A 33 g indoor camera must tilt from 5 degrees down to 45 up, and this part hangs it between its pivots; 60,000 a year. From the tilt axis's centre, front -y, it clamps a board whose back is at y -17.3 by screws at x ±12, z 21 and -11, leaves a 10 mm square chip at z 10.5 open for a thermal pad of its size (a 1 mm heat spreader behind the pad shares the upper screws), leaves a cable socket at z -1.6 and an antenna plug at x 3, z -9, 2.3 mm high, open, takes a 5 mm motor shaft with flats 3 mm across (tip x 7.4, motor wall x 11.9), and runs in a 9.3 mm saddle from x -16 to -18.6, through which an eight-wire cable must pass with its plug, end on. Its stops are a plate edge at y -12.4, z -17 to -15.4, and a rib top at z -9, from y 6.5 to 10.5 and x -10.4 to -7.6; a finger may push 20 N at 37.3 mm radius, which puts 88 N on the rib.

Forcing the camera upward loads one arm with 20 N x 37 mm, so that arm sets the strength. It is 1.85 mm thick at the pivot and 11 mm deep round the cable bore, which gives under 30 MPa in bending there. But the saddle takes about 61 of the rib's 88 N, well outside the arm, and so bends the arm sideways and twists it. Just in front of the trunnion's boss, an arm 1.95 mm thick and 14.7 mm deep, with its middle 8.4 mm from the saddle's, would see 39 MPa in bending and 21 MPa in shear, together about 53 MPa. PC-ABS yields at about 50 MPa, so this arm is thickened outward from x -9.8 to x -11, from boss to plate, but only above z -8.5, to spare the lower screw's head. Now 3.15 mm thick there, and 7.9 mm from the saddle's middle, it sees 14 MPa in bending and 8 MPa in shear, together about 20 MPa: to be tested, along with the plate, which takes the bending on.

A 1.5 mm PC-ABS plate with four standoffs clamps the board. Openings in it leave the chip, the cable socket and the antenna plug free. Two arms run back to the axis.

One side ends in a hub whose socket fits the shaft's flats with 0.12 mm of play, so the motor drives without a coupling. The other ends in a 9 mm trunnion with a 6.6 mm bore for the cable, which then only twists as the camera tilts.

A finger on the trunnion's arm lands on the rib at 45 degrees. The plate's lower edge meets the other stop at 5 degrees down. Slides form hub and trunnion, so no parting line crosses a bearing.

The part in build123d (millimetres):

```python
"""Cradle."""

import functools
import math
from build123d import *

WALL = 1.5
DRAFT, FINE_DRAFT = 1.0, 0.6  # degrees; the fine one on bosses, ribs and bores
CLEAR_D = 2.3
BOSS_D = 4.4
TILT_UP = 45
CAMERA_BOARD_Y, CAMERA_BOARD_T = -18.5, 1.2
CAMERA_SCREWS = [(side * 12, z) for z in (21, -11) for side in (1, -1)]
CHIP_Z = 10.5
CHIP_W = 10
CRADLE_Y, CRADLE_HALF, CRADLE_LOW, CRADLE_HIGH = -13.8, 15, -15, 24.5
ARM_IN, ARM_OUT, ARM_ROOT, ARM_HEEL, ARM_R = 8.2, 9.8, 7.5, -12.5, 5.5
STOUT_X, STOUT_LOW = 11, -8.5  # the trunnion's arm is thicker, down to just above the lower screw's head
TRUNNION_D = 9
TRUNNION_BORE = 6.6
TRUNNION_END = -19.4
STOP_Y, STOP_L, STOP_Z = 6.5, 4, -9  # the land on which the cradle's finger ends the upward swing
SADDLE_X = -16
YOKE_WALL_X = 14.9
YOKE_WALL_T = 3
STEPPER_SHAFT_D = 5
STEPPER_FLATS = 3
X = Vector(1, 0, 0)
Y = Vector(0, 1, 0)
ON_BASE = (Align.CENTER, Align.CENTER, Align.MIN)
CUT, KEEP = Mode.SUBTRACT, Mode.INTERSECT


def slope(degrees):
    return math.tan(math.radians(degrees))


def front(y):
    """The plane at y that faces forward: its axes are x and z."""
    return Plane.XZ.offset(-y)


def side_plane(x):
    """The plane at x that faces left: its axes are y and z."""
    return Plane.YZ.offset(x)


def post(at, way, d, length, draft=FINE_DRAFT, mode=Mode.ADD):
    """A round feature of the part being built: d across at its tip, growing by its draft along way."""
    with Locations(Plane(origin=at, z_dir=way)):
        if draft:
            Cone(d / 2, d / 2 + length * slope(draft), length, align=ON_BASE, mode=mode)
        else:
            Cylinder(d / 2, length, align=ON_BASE, mode=mode)


def hole(at, way, d, depth, lead=0.0):
    """A straight hole in the part being built, with a lead-in chamfer at its mouth."""
    post(at, way, d, depth, 0, CUT)
    if lead:
        post(Vector(at) + Vector(way) * lead, -Vector(way), d, lead, 45, CUT)


def outline(plane, points):
    with BuildSketch(plane) as sketch:
        with BuildLine():
            Polyline(*points, close=True)
        make_face()
    return sketch.sketch


def arm_profile(x, finger):
    with BuildSketch(side_plane(x)) as sketch:
        Polygon((CRADLE_Y - WALL, ARM_HEEL), (CRADLE_Y, ARM_HEEL), (1.5, 0.2 - ARM_R), (0, ARM_R), (CRADLE_Y - WALL, ARM_ROOT), align=None)
        Circle(ARM_R)
        if finger:
            heel, toe = (Vector(y, STOP_Z).rotate(Axis.Z, TILT_UP) for y in (STOP_Y, STOP_Y + STOP_L))
            Polygon((0, -ARM_R), (heel.X, heel.Y), (toe.X, toe.Y), (toe.X - 1.4, toe.Y + 1.6), (0, ARM_R), align=None)
    return sketch.sketch


def stepper_socket(x):
    """For the stepper's shaft, 5 mm with flats 3 across. The camera is nose-heavy at every tilt, which takes up the play."""
    with BuildSketch(side_plane(x)) as sketch:
        Circle(STEPPER_SHAFT_D / 2 + 0.06)
        Rectangle(6, STEPPER_FLATS + 0.12, mode=KEEP)
    return sketch.sketch


@functools.cache
def make_cradle():
    """Holds the camera between the stepper's shaft and a hollow trunnion."""
    back, hub_end = CAMERA_BOARD_Y + CAMERA_BOARD_T, YOKE_WALL_X - YOKE_WALL_T - 0.1
    with BuildPart() as cradle:
        with BuildSketch(front(CRADLE_Y)):
            for low, high in ((CRADLE_LOW, -ARM_ROOT), (17.5, CRADLE_HIGH)):
                with Locations((0, (low + high) / 2)):
                    RectangleRounded(2 * CRADLE_HALF, high - low, 2.5)
            with Locations((0, 4)):
                Rectangle(2 * ARM_OUT, 30)
            with Locations((0, CHIP_Z)):  # shuts the thermal pad in
                RectangleRounded(CHIP_W + 0.6, CHIP_W + 0.6, 1, mode=CUT)
            with Locations((0, -4.5)):  # for the cable's plug and the antenna's
                RectangleRounded(2 * ARM_IN - 1.6, 15, 1, mode=CUT)
        extrude(amount=WALL)
        for way in (1, -1):
            extrude(arm_profile(way * ARM_OUT, way < 0), 2.2, dir=X * -way)
        # the saddle's push, outside the trunnion's arm, bends this sideways and twists it
        stout = [(CRADLE_Y - WALL, STOUT_LOW), (-ARM_R, STOUT_LOW), (0, 0.5 - ARM_R), (0, ARM_R - 0.5), (CRADLE_Y - WALL, ARM_ROOT)]
        extrude(outline(side_plane(-STOUT_X), stout), STOUT_X - ARM_OUT, dir=X)
        tip = STOP_Y + STOP_L + 4
        lean = (tip - CRADLE_Y) * slope(DRAFT)
        extrude(outline(Plane.XY, [(-ARM_IN + lean, CRADLE_Y), (ARM_IN - lean, CRADLE_Y), (ARM_IN, tip), (-ARM_IN, tip)]), -ARM_HEEL + 1, both=True, mode=CUT)
        post((hub_end, 0, 0), -X, 2 * ARM_R - 1, hub_end - ARM_OUT, DRAFT)
        extrude(stepper_socket(hub_end), -6, mode=CUT)
        post((hub_end - 0.3, 0, 0), X, STEPPER_SHAFT_D, 0.3, 45, CUT)
        post((SADDLE_X + 0.4, 0, 0), X, 2 * ARM_R - 0.5, -SADDLE_X - 0.4 - ARM_OUT)
        post((TRUNNION_END, 0, 0), X, TRUNNION_D, SADDLE_X + 0.4 - TRUNNION_END, 0)
        post((-ARM_IN + 1, 0, 0), -X, TRUNNION_BORE, 14, mode=CUT)
        post((TRUNNION_END + 0.4, 0, 0), -X, TRUNNION_BORE, 0.4, 45, CUT)  # spares the wires
        for x, z in CAMERA_SCREWS:
            post((x, back, z), Y, BOSS_D + 0.2, CRADLE_Y - WALL - back, DRAFT)
            hole((x, back, z), Y, CLEAR_D, CRADLE_Y - back)
    return cradle.part


result = make_cradle()
```
